- Carries the steering shaft of a small electric cart and holds it to the dashboard frame.
- Datum: the centre of the universal joint at the shaft's foot; distances run up the shaft.
- The shaft is 16 mm thick. Two flanged bronze bushes guide it: 22 mm outside, 13 mm deep in their seats, flanges 28 × 3 mm. The lower flange's outer face is at 80.3 mm, the upper one's at 519.7 mm.
- Two upright steel cheeks, 28 mm apart, grip it from about 104 to 148 mm; above that it stands free.
- The steering wheel's rim is at 590 mm. A driver may haul himself up by it with 300 N sideways. Steering torque, up to 15 N m, stays in the shaft.
- Outdoor use, under a roof.
- One per cart, 300 a year.

Hauling on the wheel governs. From the cheeks' upper edge to the rim is 590 − 148 = 442 mm, so 300 N gives 133 N m. A 28 × 3.5 mm tube has a section modulus of about 1,470 mm³, which makes 90 MPa: comfortable for S355.

The outside diameter fits the gap between the cheeks, so the tube is welded in without packing. The 21 mm stock bore clears the shaft by 2.5 mm all round, and leaves only half a millimetre a side to remove for the 22 mm bush seats.

Length between the flanges' inner faces is 433.4 mm, sawn square. The seats are 20 mm deep for bushes that enter 13, so a bush never bottoms. They are drilled and reamed after welding, because the weld's heat pulls the tube and would spoil seats made earlier.

CAD program (FreeCAD, mm):

```python
"""Column tube. Its lower end lies at z = 0, which is 83.3 mm up the shaft from the joint's centre; z runs up the shaft."""

import FreeCAD as App
import Part
from FreeCAD import Vector

PLAY = 0.3
COLUMN_BUSH = (16.04, 22, 16, 28, 3)
COLUMN_D = 28
COLUMN_SPAN = (70, 590)
YOKE = (30, 20, 50)
SPACER_L = 30  # under the column tube; with it out, the universal joint lifts off its shaft


def span(pair):
    return pair[1] - pair[0]


COLUMN_TUBE = (YOKE[2] + SPACER_L + PLAY + COLUMN_BUSH[4], span(COLUMN_SPAN) - PLAY - COLUMN_BUSH[4])  # the tube's lower and upper ends, up the shaft from the joint's centre


def turned(outside, bore):
    corners = [Vector(u, 0, v) for u, v in [*outside, *reversed(bore)]]
    profile = Part.Face(Part.makePolygon(corners + corners[:1]))
    return profile.revolve(Vector(0, 0, 0), Vector(0, 0, 1), 360)


r, q, seat, length = COLUMN_D / 2, 10.5, COLUMN_BUSH[1] / 2, span(COLUMN_TUBE)

result = turned([(r, 0), (r, length)], [(seat, 0), (seat, 20), (q, 20.3), (q, length - 20.3), (seat, length - 20), (seat, length)])
Part.show(result)
```
